When thick timber meets the lower end of a saw's blade guard, the guard must ride up over it and not dig in. Wheels at both ends of a 4 mm steel axle, 32 mm long, do this; the axle turns freely in an eye on the guard that is 20 mm wide and extends 4.5 mm from the axle's centre. Each wheel carries about 10 N over rough, resinous wood, and the saw's output calls for 60,000 wheels a year.

The wheel has to stand well proud of the eye, so I make it 16 mm across: its rim then runs 3.5 mm beyond the guard's end. A 6 mm width fills what the axle leaves on each side, and rounded edges keep it from marking the board. Pressed on flush with the axle's ends, the wheels would pinch the eye; so each stops 0.3 mm short of the eye and stands 0.3 mm past the end of the axle.

Since the axle already turns in the eye, the wheel can grip it. A 3.9 mm bore on the 4 mm axle holds by press fit, with no clip or screw.

Acetal slides well against the guard, takes up hardly any water and sheds resin. A ring groove, 4 mm deep from one side, leaves hub, rim and floor each about 2 mm thick, so the moulding cools evenly and stays round.

CAD program (CadQuery, mm):

```python
"""Roller. ."""

import cadquery as cq

ROLLER = (16, 3.9, 6)

outer, bore, wide = ROLLER

groove = (
    cq.Workplane("XZ")
    .polyline([(4, wide), (6, wide), (5.9, 2), (4.1, 2)])
    .close()
    .revolve(360, (0, 0, 0), (0, 1, 0))
)

roller = (
    cq.Workplane("XY")
    .circle(outer / 2)
    .extrude(wide)
    .edges("%CIRCLE")
    .fillet(0.5)
    .faces(">Z")
    .workplane(origin=(0, 0, 0))
    .hole(bore)
    .cut(groove)
)

result = roller
```
